Right half of a pool cleaner's foot and valve housing, split on the upright middle plane.

Datum: an axis rising at 45° that crosses the foot's vertical axis 42 mm above the floor. S runs along it; R is the offset in the plane, positive downward. Millimetres.
- Two 34 tubes, bore 31, R ±23.5, ending at S 113.
- Wedge valve: 25°, 38 wide, nose radius 3.5 at S 105, far end at radius 74.5. It rocks 14°, shutting each tube in turn.
- Steel bar 15 × 25 × 75.5, centred at S 102.75, R 75.
- Disc, bore 109, between heights 19.5 and 22.5. Plate below, with a 102.6 ring and a triangular side button, side 28.6, centred 37 high and 5 from the foot's axis toward the tubes.
- Collar beyond S 135, opening 86.2 × 50.2, narrowing evenly to 83.9 × 47.6 at S 147.
- Strap tongue 11.5 × 3.5 at R 87.55, barbs 19.3 below S 135.
- Left half: 2.3 pins at (R −41, S 27.5) and (54, 128); lip 1 × 2.5.
- 0.2 bar suction, chlorine, sun; 30,000 yearly.

Everything inside has to draw sideways from one mould, so seats, tube sockets and bar pocket are all open to the middle plane. I mould it in ASA, which stands sun and takes solvent cement, with walls of about 2.5 mm.

The seats lie at (25 + 14) / 2 = 19.5° to the axis and stop the wedge at both ends of its swing. Each has half of a window 30 mm wide and 52 mm long; 0.2 bar over the whole window presses the wedge on with 31 N. The nose sits in a notch of 3.8 mm radius. Ribs leave 0.7 mm beside the wedge for sand, and a 0.5 mm relief keeps cement at the seam off the seats.

The neck is 108 mm across, giving the disc 0.5 mm a side. Walls and ribs hold the bar with 0.5 mm of room for adhesive, except at two pads that it lies on. One pin gets a round hole and the other a slot, which takes up scatter in their spacing. The end steps in so that the collar hoops both halves.

The model, in CadQuery:

```python
"""Body right.

The origin is on the floor, on the foot's vertical axis; z is up, x points toward the tubes, and this half lies at negative y.
A station is the brief's S and a reach its R, both from the point 42 mm above the origin.
"""

import math
import cadquery as cq

WALL = 2.5
DRAFT = 0.6
SHUT_DRAFT = 3  # on faces where the mould's halves shut on each other
SLOPE = 45  # of the tubes to the floor
AXIS_Z = 42  # where the tube axis crosses the axis of the foot
TUBE_D = 34
TUBE_OFF = 23.5  # each tube's centre from the axis
TUBE_WALL = 1.5  # at the ends
TUBE_START = 113
CEMENT = 0.1  # gap a side in cemented seats
KINK, BODY_TOP = 20, 135
BODY_ROWS = [(KINK, 28, 32, 27, 35), (43, 26.8, 30.3, 25, 32.5), (66, 25.2, 28.2, 23.5, 30.5),
             (89, 24, 26.6, 22, 28.6), (112, TUBE_OFF, 25, 21.3, 27.3), (BODY_TOP, TUBE_OFF, TUBE_OFF, 21, 26.5)]
FOOT_Z, FOOT_X, FOOT_HALF_L, FOOT_HALF_W, FOOT_END_R = 10, -3, 59, 65, 72  # the oval toward which the foot flares
BAND = [(-22.5, 159), (-28, KINK), (-22, -23), (-43, -60), (-43, -80), (43, -80), (43, KINK), (31, 159)]
BAND_H, BAND_R = 1, 12
FLANGE_Z, FLANGE_R, LUG_R = 23, 63, 69
FLARE = [(62, 25.8), (54, 27.5), (45, 33)]  # radius and height of the blend from flange to foot
HEEL_LUG_R, TOE_LUG_ANGLE = 15, 24
NECK_R, NECK_Z = 54, 19.5
WINDOW_AT, WINDOW_SIDE, WINDOW_R, WINDOW_TILT = (5, 37), 30, 4, 2  # filled by a black button
BOX_START, BOX_END, BOX_REACH, BOX_HALF, BOX_R = 62, 143.5, 85.5, 15.2, 1.5
BOX_STEP = 45.3  # reach of the box's face beside the lower collar
BOX_BLEND = 14  # radius between box and body
PARTITION = [(57.5, 36), (BOX_STEP, 112)]  # wall between the lower port and the ballast
TUBE_STOP, TUBE_RIB = 2, 122.5  # wall that the tubes butt on, and station of the middle one of their three seats
POSTS = [(-41, 27.5), (54, 128)]  # reach, station of the pins that locate the halves
POST_D, PIN_D, PIN_L, PIN_PLAY, PIN_SLOT = 5, 2.3, 4, 0.1, 0.6
LAP_H = 2.5
LAP_LAND = 1.2
LAP_PLAY = 0.2
SEAM_RELIEF = (0.5, 1.5)  # depth and half width: keeps the seam and its cement off the flapper
HOOP_L, HOOP_WALL = 12, 2  # the end of the body inside the lower collar, which hoops the halves together
BALLAST = (15, 25, 75.5)  # bright flat bar 25 x 15; with foam floats at the tubes' upper end it keeps the cleaner's weight in water over the foot
BEDDING, COAT = 0.5, 0.15  # room all round it for coat and adhesive, and for the coat alone
POCKET_REACH, CRADLES = 57, (80, 116)
PIVOT = 105
WEDGE, SWING = 25, 14
NOSE_R = 3.5
FLAPPER_W = 38
NOTCH_R = NOSE_R + 0.3
SEAT_ANGLE = (WEDGE + SWING) / 2
SEAT_END = 33.5
PORT_START, PORT_END, PORT_HALF = 43, 92, 15
GUIDES, SIDE_PLAY = (35.5, 68, 99), 0.7  # the first rib dams the way round the flapper's cheeks, so that all water passes its face
LOWER_COLLAR_END = 158
COLLAR_FREE, COLLAR_JOINT = (18.8, 24), BODY_ROWS[-1][3:]
COLLAR_WALL = 1.4
STRAP_T = 3.5
LOOP_L, LOOP_WALL, LOOP_PLAY = 19, 2.2, 0.3
STRAP_LOW = BOX_REACH + LOOP_PLAY + STRAP_T / 2
TONGUE_W = 11.5
TONGUE_PLAY = 0.15


def sin(angle):
    return math.sin(math.radians(angle))


def cos(angle):
    return math.cos(math.radians(angle))


def tan(angle):
    return math.tan(math.radians(angle))


def along(station, tilt=0):
    """The plane across the tube axis at a station, tilted about its reach."""
    return cq.Plane(SIDE.toWorldCoords((0, station)), SIDE.xDir, SIDE.yDir).rotated((tilt, 0, 0))


def level(z, draft=DRAFT):
    """A face of the right body half that is level but for its draft."""
    return cq.Plane((0, 0, z), (1, 0, 0), (0, sin(draft), cos(draft)))


SIDE = cq.Plane((0, 0, AXIS_Z), (sin(SLOPE), 0, -cos(SLOPE)), (0, -1, 0))  # the body's parting: x is the reach, y the station
TUBES = [(-TUBE_OFF, 0), (TUBE_OFF, 0)]
DEEP = 70  # past the deepest point of a body half


def above(plane):
    """All the space on the upper side of a plane."""
    return cq.Workplane(plane).rect(1000, 1000).extrude(500)


def drafted(outline, depth, taper=DRAFT):
    """A prism with sharp corners, from an outline parallel to the parting into the half; it narrows by the taper."""
    start = outline.val()
    end = start.offset2D(-abs(depth) * tan(taper), "intersection")[0].translate(cq.Vector(0, -depth, 0))
    return cq.Workplane(obj=cq.Solid.makeLoft([start, end]))


def lobed(plane, upper, lower, r, depth):
    """The section of body and collar: a round lobe over each tube and an arched waist, which is tangent to them."""
    half = (upper + lower) / 2
    waist_r = (half**2 + depth**2 - r**2) / (2 * (depth - r))
    crease = math.degrees(math.atan((waist_r - depth) / half))
    left, right, y = -upper - r * cos(crease), lower + r * cos(crease), r * sin(crease)
    return (
        cq.Workplane(plane)
        .moveTo(left, y)
        .threePointArc((-upper - r, 0), (left, -y))
        .threePointArc(((left + right) / 2, -depth), (right, -y))
        .threePointArc((lower + r, 0), (right, y))
        .threePointArc(((left + right) / 2, depth), (left, y))
        .close()
        .val()
    )


def seat_reach(station, behind=0.0):
    """Reach of a valve seat's face, or of a line behind it."""
    return (NOTCH_R + behind) / cos(SEAT_ANGLE) + (PIVOT - station) * tan(SEAT_ANGLE)


def body_form(wall):
    """Valve housing and foot, so far inside their skin."""
    rows = [lobed(along(station), upper, lower, r - wall, depth - wall) for station, upper, lower, r, depth in BODY_ROWS]
    off = FOOT_HALF_L - FOOT_END_R
    base = lobed(cq.Plane((FOOT_X, 0, FOOT_Z)), off, off, FOOT_END_R - wall, FOOT_HALF_W - wall)
    return cq.Workplane(obj=cq.Solid.makeLoft(rows)).union(cq.Solid.makeLoft([base, rows[0]], True))


def band_outline():
    wire = cq.Workplane(SIDE).polyline(BAND).close().val()
    corner = SIDE.toWorldCoords(BAND[2])
    nearest = min(wire.Vertices(), key=lambda vertex: (vertex.Center() - corner).Length)
    return cq.Workplane(obj=wire.fillet2D(BAND_R, [nearest]))


def body_box():
    """Half of the ballast box, solid."""
    def is_rounded(edge):
        reach, station, depth = SIDE.toLocalCoords(edge.Center()).toTuple()
        at_end = station < BOX_START + 1 or station > BOX_END - 1
        return depth > 1 and (reach > BOX_REACH - 1 or (depth > BOX_HALF - 1 and at_end))

    outline = cq.Workplane(SIDE).polyline([
        (TUBE_OFF, BOX_START), (BOX_REACH, BOX_START), (BOX_REACH, BOX_END), (BOX_STEP, BOX_END),
        (BOX_STEP, BODY_TOP - 0.5), (TUBE_OFF, BODY_TOP - 0.5),
    ]).close()
    return drafted(outline, BOX_HALF).edges().filter(is_rounded).fillet(BOX_R)


def box_blend():
    """The fillet between the box's side and the lower lobe, sunk a little into both."""
    sections, side = [], BOX_HALF - 0.1
    for station, _, lower, r, _ in [(BOX_START + BOX_R, *BODY_ROWS[2][1:]), *BODY_ROWS[3:-1], (BODY_TOP - 1, *BODY_ROWS[-1][1:])]:
        r -= 0.1
        turn = math.degrees(math.asin((side + BOX_BLEND) / (r + BOX_BLEND)))
        on_lobe, on_box = (lower + r * cos(turn), -r * sin(turn)), (lower + (r + BOX_BLEND) * cos(turn), -side)
        half_arc = (90 - turn) / 2
        middle = (on_box[0] - BOX_BLEND * sin(half_arc), -side - BOX_BLEND + BOX_BLEND * cos(half_arc))
        sections.append(
            cq.Workplane(along(station))
            .moveTo(*on_lobe)
            .threePointArc(middle, on_box)
            .lineTo(on_lobe[0], 1 - side)
            .close()
            .val()
        )
    return cq.Solid.makeLoft(sections)


def hoop_section(station, wall=0.0):
    """The body's end inside the lower collar; with a wall, the room in it, whose ends lie within the tubes' sockets."""
    r, depth = collar_size((LOWER_COLLAR_END - station) / (LOWER_COLLAR_END - BODY_TOP), COLLAR_WALL + CEMENT)
    return lobed(along(station), TUBE_OFF, TUBE_OFF, TUBE_D / 2 - 1 if wall else r, depth - wall)


def body_loop():
    """Half of the loop on the box that takes the strap, before it is slotted."""
    outline = (
        cq.Workplane(SIDE)
        .moveTo(BOX_REACH - WALL, BODY_TOP - LOOP_L)
        .rect(WALL + STRAP_T + 2 * LOOP_PLAY + LOOP_WALL, LOOP_L, centered=False)
    )
    return drafted(outline, TONGUE_W / 2 + LOOP_PLAY + 4, SHUT_DRAFT)


def body_skin():
    """The right body half, solid."""
    lug_x, lug_y = LUG_R * cos(TOE_LUG_ANGLE), LUG_R * sin(TOE_LUG_ANGLE)
    flange_outline = (
        cq.Workplane("XY")
        .circle(FLANGE_R)
        .extrude(DEEP)
        .union(
            cq.Workplane("XY")
            .moveTo(0, -FLANGE_R / 1.2)
            .lineTo(lug_x, -lug_y)
            .threePointArc((LUG_R, 0), (lug_x, lug_y))
            .lineTo(0, FLANGE_R / 1.2)
            .close()
            .extrude(DEEP)
        )
        .union(cq.Workplane("XY").moveTo(HEEL_LUG_R - LUG_R, 0).circle(HEEL_LUG_R).extrude(DEEP))
    )
    flange = (
        cq.Workplane("XZ")
        .moveTo(*FLARE[-1])
        .lineTo(0, FLARE[-1][1])
        .lineTo(0, FLANGE_Z - 1)
        .lineTo(LUG_R + 1, FLANGE_Z - 1)
        .lineTo(LUG_R + 1, FLANGE_Z + WALL - 0.7)
        .lineTo(*FLARE[0])
        .threePointArc(FLARE[1], FLARE[2])
        .close()
        .revolve(360, (0, 0, 0), (0, 1, 0))
        .intersect(flange_outline)
    )
    neck = (  # with a lead-in for the disc
        cq.Workplane("XZ")
        .polyline([(0, NECK_Z - 0.5), (NECK_R - 0.8, NECK_Z - 0.5), (NECK_R, NECK_Z + 0.9), (NECK_R, FLANGE_Z + 1), (0, FLANGE_Z + 1)])
        .close()
        .revolve(360, (0, 0, 0), (0, 1, 0))
    )
    return (
        body_form(-BAND_H)
        .intersect(drafted(band_outline(), DEEP, 1))
        .union(body_form(0))
        .union(flange)
        .intersect(above(level(FLANGE_Z)))
        .union(neck)
        .intersect(above(level(NECK_Z)))
        .cut(above(along(BODY_TOP, DRAFT)))
        .union(cq.Solid.makeLoft([hoop_section(BODY_TOP - 1), hoop_section(BODY_TOP + HOOP_L + 1)], True))
        .cut(above(along(BODY_TOP + HOOP_L, DRAFT)))
        .intersect(above(SIDE))  # two lapped and cemented halves, so that seats and ports draw from a mould
        .union(body_box())
        .union(box_blend())
        .union(body_loop())
    )


def pocket_outline():
    """Reach and station of the corners of the ballast's pocket."""
    far, start, end = BOX_REACH - WALL, BOX_START + WALL, BOX_END - WALL
    return [(POCKET_REACH, start), (far, start), (far, end), (BOX_STEP + WALL, end), (BOX_STEP + WALL, PARTITION[1][1])]


def body_room():
    """All that is hollow in the right body half: inlet, valve chamber, ports, sockets and ballast pocket"""
    far, stop, floor = BOX_REACH - WALL, TUBE_START - 2 * CEMENT - TUBE_STOP, SEAT_END + WALL

    # Inlet and valve chamber, with the notch for the flapper's nose
    nose = PIVOT + NOTCH_R * sin(SEAT_ANGLE)
    chamber = (
        cq.Workplane(SIDE)
        .moveTo(-seat_reach(nose), nose)
        .lineTo(-seat_reach(SEAT_END), SEAT_END)
        .lineTo(-far, SEAT_END)
        .lineTo(-far, -far)
        .lineTo(far, -far)
        .lineTo(far, SEAT_END)
        .lineTo(seat_reach(SEAT_END), SEAT_END)
        .lineTo(seat_reach(nose), nose)
        .threePointArc((0, PIVOT + NOTCH_R), (-seat_reach(nose), nose))
        .close()
    )
    bay_room = drafted(chamber, DEEP)
    core, bay = TUBE_OFF - TUBE_D / 2 - TUBE_WALL, TUBE_START + TUBE_STOP
    for corners in (
        # The two ports behind the seats
        [(-far, floor), (-seat_reach(floor, WALL), floor), (-seat_reach(stop, WALL), stop), (-far, stop)],
        [(seat_reach(floor, WALL), floor), PARTITION[0], (BOX_STEP, stop), (seat_reach(stop, WALL), stop)],
        # Bays between the ribs that carry the tubes; the first cores out the wall over the notch
        [(-far, bay), (-core, bay), (-core, bay - WALL), (core, bay - WALL), (core, bay),
         (BOX_STEP, bay), (BOX_STEP, TUBE_RIB), (-far, TUBE_RIB)],
        [(-far, TUBE_RIB + WALL), (BOX_STEP, TUBE_RIB + WALL), (BOX_STEP, BODY_TOP - WALL), (-far, BODY_TOP - WALL)],
    ):
        bay_room = bay_room.union(drafted(cq.Workplane(SIDE).polyline(corners).close(), DEEP))

    mouth = (
        cq.Workplane("XY", origin=(0, 0, -DEEP))
        .circle(NECK_R - WALL)
        .extrude(2 * DEEP)
        .cut(above(level(FLANGE_Z + WALL + 1.3, -DRAFT)))
    )
    hoop_room = cq.Workplane(
        obj=cq.Solid.makeLoft([hoop_section(station, HOOP_WALL) for station in (BODY_TOP - 1, BODY_TOP + HOOP_L + 4)], True)
    ).intersect(above(along(BODY_TOP, -DRAFT)))
    box_room = cq.Workplane(SIDE).polyline(
        [(TUBE_OFF, BOX_START + WALL), (far, BOX_START + WALL), (far, BODY_TOP), (TUBE_OFF, BODY_TOP)]
    ).close()
    room = (
        body_form(WALL)
        .intersect(above(level(FLANGE_Z + WALL)))
        .union(mouth)
        .union(drafted(box_room, BOX_HALF - WALL))
        .intersect(bay_room)
    )

    # Windows in the seats
    windows = cq.Workplane(SIDE).polyline(
        [(side * seat_reach(s, 2 * WALL), s) for side, s in ((-1, PORT_START), (1, PORT_START), (1, PORT_END), (-1, PORT_END))]
    ).close()
    room = room.union(drafted(windows, PORT_HALF))

    # Relief along the seam, across both seats and the notch
    relief = (
        cq.Workplane(SIDE)
        .polyline([(side * seat_reach(s, SEAM_RELIEF[0]), s)
                   for side, s in ((-1, SEAT_END - 1), (1, SEAT_END - 1), (1, PIVOT + 1), (-1, PIVOT + 1))])
        .close()
        .extrude(SEAM_RELIEF[1])
        .union(cq.Workplane(SIDE).moveTo(0, PIVOT).circle(NOTCH_R + SEAM_RELIEF[0] + 0.1).extrude(SEAM_RELIEF[1]))
    )
    room = room.union(relief)

    # Bores and sockets for the tubes
    for station, d in ((stop - 1, TUBE_D - 2 * TUBE_WALL), (stop + TUBE_STOP, TUBE_D + 2 * CEMENT)):
        room = room.union(
            cq.Workplane(along(station)).pushPoints(TUBES).circle(d / 2).extrude(BODY_TOP + HOOP_L + 4 - station)
        )
    room = room.union(hoop_room)

    # Ballast pocket with two cradle ribs, and two pads that the bar lies on
    pocket_depth = BALLAST[1] / 2 + BEDDING
    pocket = drafted(cq.Workplane(SIDE).polyline(pocket_outline()).close(), pocket_depth)
    for station in CRADLES:
        rib = (
            cq.Workplane(SIDE)
            .moveTo(BOX_STEP - BALLAST[0] - 2 * BEDDING, station - 0.35 * WALL)
            .rect(far - BOX_STEP, 0.7 * WALL, centered=False)
        )
        pocket = pocket.cut(drafted(rib, pocket_depth, -DRAFT))
    pads = (
        cq.Workplane(SIDE)
        .workplane(offset=BALLAST[1] / 2 + COAT)
        .pushPoints([(far - BALLAST[0] / 2 - BEDDING, station) for station in CRADLES])
        .rect(BALLAST[0] - WALL, 2 * WALL)
        .extrude(BEDDING)
    )
    room = room.union(pocket).cut(pads)

    # Ribs that guide the flapper's sides, and posts for the pins
    for station in GUIDES:
        guide = (
            cq.Workplane(SIDE)
            .workplane(offset=FLAPPER_W / 2 + SIDE_PLAY)
            .moveTo(0, station)
            .rect(2 * seat_reach(station, WALL / 2), 0.6 * WALL)
        )
        room = room.cut(drafted(guide, FLAPPER_W / 2, -DRAFT))
    post_l = BODY_ROWS[0][3]
    for post in POSTS:
        room = room.cut(
            cq.Solid.makeCone(POST_D / 2, POST_D / 2 + post_l * tan(DRAFT), post_l, SIDE.toWorldCoords(post), SIDE.zDir)
        )
    return room.intersect(above(SIDE))


def body_slot():
    """The strap's slot in the loop on the box."""
    outline = cq.Workplane(SIDE).moveTo(STRAP_LOW, BODY_TOP).rect(STRAP_T + 2 * LOOP_PLAY, 3 * LOOP_L)
    return drafted(outline, TONGUE_W / 2 + TONGUE_PLAY).intersect(body_loop())


def triangle(play, low_r):
    """The outline of a side window, or of what lies in it with so much play."""
    size = WINDOW_SIDE / 2 / cos(30) - 2 * play
    corners = [(WINDOW_AT[0] + size * cos(angle + WINDOW_TILT), WINDOW_AT[1] + size * sin(angle + WINDOW_TILT))
               for angle in (90, 210, 330)]
    wire = cq.Workplane("XZ", origin=(0, -FLANGE_R, 0)).polyline(corners).close().val()
    wire = wire.fillet2D(WINDOW_R - play, sorted(wire.Vertices(), key=lambda vertex: vertex.Z)[-1:])
    wire = wire.fillet2D(low_r, sorted(wire.Vertices(), key=lambda vertex: vertex.Z)[:2])
    return cq.Workplane(obj=wire)


def body_window():
    """The triangular window through the side of the foot, for a button of the baffle plate."""
    return drafted(triangle(-0.25, WINDOW_R), BODY_ROWS[0][3] + WALL - FLANGE_R, 1)


def body_shell():
    """The right body half, hollow."""
    return body_skin().cut(body_window()).cut(body_room()).cut(body_slot())


def pin_holes():
    """A round hole for one of the left half's pins and a slot for the other, which takes up the scatter of their distance"""
    (x0, y0), (x1, y1) = POSTS
    d, depth = PIN_D + 2 * PIN_PLAY, PIN_L + 1
    slot = cq.Workplane(SIDE).moveTo(x1, y1).slot2D(d + PIN_SLOT, d, math.degrees(math.atan2(y1 - y0, x1 - x0)))
    hole = cq.Solid.makeCone(d / 2, d / 2 - depth * tan(DRAFT), depth, SIDE.toWorldCoords(POSTS[0]), SIDE.zDir)
    return drafted(slot, depth).union(hole)


def lap(outer, inner, height):
    """Strips along the seam, between two depths under the skin: up the heel and the back, along the underside and all round the ballast"""
    def heel(wall):
        foot = SIDE.toLocalCoords(cq.Vector(FOOT_X - FOOT_HALF_L + wall, 0, FOOT_Z))
        kink = back(wall)[0]
        part_way = (FLANGE_Z + 2 * WALL - FOOT_Z) / (SIDE.toWorldCoords(kink).z - FOOT_Z)
        return foot.x + (kink[0] - foot.x) * part_way, foot.y + (kink[1] - foot.y) * part_way

    def back(wall):
        return [(wall - upper - r, station) for station, upper, _, r, _ in BODY_ROWS]

    def underside(wall):
        return [(lower + r - wall, station) for station, _, lower, r, _ in BODY_ROWS]

    def pocket(wall):
        return cq.Workplane(SIDE).polyline(pocket_outline()).close().offset2D(WALL - wall, "intersection").extrude(height)

    strips = pocket(outer).cut(pocket(inner))
    for side, ends, start, end in (
        (back, [heel(inner), heel(outer)], -DEEP, TUBE_START - TUBE_STOP - 1),
        (underside, [], SEAT_END + WALL + 1, BOX_START - 1),
    ):
        outline = (
            cq.Workplane(SIDE)
            .spline(side(outer))
            .lineTo(*side(inner)[-1])
            .spline(side(inner)[-2::-1], includeCurrent=True)
        )
        for corner in ends:
            outline = outline.lineTo(*corner)
        length = cq.Workplane(SIDE).moveTo(0, (start + end) / 2).rect(2 * BOX_REACH, end - start).extrude(height)
        strips = strips.union(outline.close().extrude(height).intersect(length))
    return strips


def lap_rebate():
    """Takes the left half's lip, with room for the cement"""
    return lap(LAP_LAND, WALL + 0.4, LAP_H + LAP_PLAY)


def make_body_right():
    return body_shell().cut(pin_holes()).cut(lap_rebate())


def collar_size(part_way, wall=0.0):
    """Radius of the ends and half depth of a collar, from its free end (0) to its joint (1)."""
    return [free + (joint - free) * part_way - wall for free, joint in zip(COLLAR_FREE, COLLAR_JOINT)]


result = make_body_right()
```
